- Carries the spinning parts of a rover's wheel drive, from the brake at one end to the gear's input at the other. It peaks at 0.5 N m and 3,800 rpm.
- Datum: the brake-side end of the motor's magnet ring; positive toward the gear.
- Magnet ring: bore 26 mm, 0 to 12, bonded.
- Ball bearings, 10 × 19 × 5 mm: −43 to −38 and 15 to 20. The first must be free to float along the shaft.
- Brake disc: −34 to −25, bore 12 mm with a flat 5.3 mm from the axis.
- Encoder ring: bore 12 mm, −14 to −10, bonded.
- Gear input: bore 8 mm, 24.9 to 36, driven by its own set screws and kept on by a washer and an M3 screw.
- Parts may be fitted from both ends. Twelve a year, in a sealed housing.

The bores of the bought parts decide nearly every diameter. At the thinnest, 8 mm, the peak torque gives about 5 MPa, so strength is no issue and free-cutting 303 stainless will do. Turning keeps all seats on one axis, as 3,800 rpm needs.

The largest diameter, a 28 mm collar 2 mm wide, stops the magnet ring. From there the steps fall toward both ends, so each part slides on from its own side. A 14 mm shoulder stops the encoder ring at −10.

The gear-side bearing is pressed on a seat 0.004 mm over size, against a 12 mm shoulder. The other seat is drawn at 9.988 mm, and its shoulder stands 0.2 mm off the bearing, which gives room for the float. The ring must also be free to slide: bearing bores run from 9.992 to 10 mm, so on a plain 10 mm seat it could sit up to 0.008 mm tight. This seat is therefore made to 9.985 to 9.991 mm, which leaves 0.001 to 0.015 mm of clearance.

A 14 mm long flat, 5.3 mm from the axis, drives the brake disc. The shaft ends at 35.7, which is 0.3 short of the gear input's end, so the M3 screw clamps the gear part and not the shaft.

The model, in OpenSCAD:

```openscad
// Rotor shaft.

$fn = 96;

END_PLAY = 0.2;
WAVE_HUB_L = 11.1;
WAVE_BORE = 8;
STACK = 8;
ROTOR_BORE = 26;
MOTOR_BEARING = [10, 19, 5];  // 6800
MOTOR_BEARING_AT = [-43, 15];
ENCODER_AT = -14;
ENCODER_RING = [26, 12, 4];
BELL_FLOOR = MOTOR_BEARING_AT[0] + MOTOR_BEARING[2];
BRAKE_L = 14;
BRAKE_FLAT = 5.3;
BRAKE_END = BELL_FLOOR + BRAKE_L;
SPLINE_AT = 36;
WAVE_HUB = SPLINE_AT - WAVE_HUB_L;
PITCH = 0.5;  // M3
SMALL_TIGHT = 0.004;
SMALL_SLIDE = -0.012;  // the brake-side bearing floats: its seat is made to 9.985 to 9.991
EDGE = 0.3;
SHAFT_END = SPLINE_AT - 0.3;
eps = 0.01;

// A thread of that depth, down from the origin; it is drilled three pitches deeper.
module tapped(m, depth) {
    drilled = depth + 3 * PITCH;
    translate([0, 0, -drilled]) cylinder(d = m - PITCH, h = drilled + eps);
    translate([0, 0, -depth]) cylinder(d = m, h = depth + eps);
}

// The half section, with its square outer edges broken.
module half_section() {
    brake_seat = (MOTOR_BEARING[0] + SMALL_SLIDE) / 2;
    encoder_seat = (ENCODER_RING[1] - 0.03) / 2;
    shoulder = 14 / 2;
    flange = (ROTOR_BORE + 2) / 2;
    rotor_seat = (ROTOR_BORE - 0.03) / 2;
    collar = 12 / 2;
    bearing_seat = (MOTOR_BEARING[0] + SMALL_TIGHT) / 2;
    wave_seat = (WAVE_BORE - 0.01) / 2;

    brake_seat_end = BELL_FLOOR + END_PLAY;
    encoder_end = ENCODER_AT + ENCODER_RING[2];
    rotor_end = STACK + 4;

    polygon([
        [0, MOTOR_BEARING_AT[0]],
        [brake_seat - EDGE, MOTOR_BEARING_AT[0]],
        [brake_seat, MOTOR_BEARING_AT[0] + EDGE],
        [brake_seat, brake_seat_end],
        [encoder_seat - EDGE, brake_seat_end],
        [encoder_seat, brake_seat_end + EDGE],
        [encoder_seat, encoder_end],
        [shoulder - EDGE, encoder_end],
        [shoulder, encoder_end + EDGE],
        [shoulder, -2],
        [flange - EDGE, -2],
        [flange, -2 + EDGE],
        [flange, -EDGE],
        [flange - EDGE, 0],
        [rotor_seat, 0],
        [rotor_seat, rotor_end - EDGE],
        [rotor_seat - EDGE, rotor_end],
        [collar, rotor_end],
        [collar, MOTOR_BEARING_AT[1] - EDGE],
        [collar - EDGE, MOTOR_BEARING_AT[1]],
        [bearing_seat, MOTOR_BEARING_AT[1]],
        [bearing_seat, WAVE_HUB - EDGE],
        [bearing_seat - EDGE, WAVE_HUB],
        [wave_seat, WAVE_HUB],
        [wave_seat, SHAFT_END - EDGE],
        [wave_seat - EDGE, SHAFT_END],
        [0, SHAFT_END]
    ]);
}

difference() {
    rotate_extrude() half_section();
    // flat for the brake's disc
    translate([BRAKE_FLAT, -6, BRAKE_END - BRAKE_L]) cube([2, 12, BRAKE_L]);
    translate([0, 0, SHAFT_END]) tapped(3, 6.5);
}
```
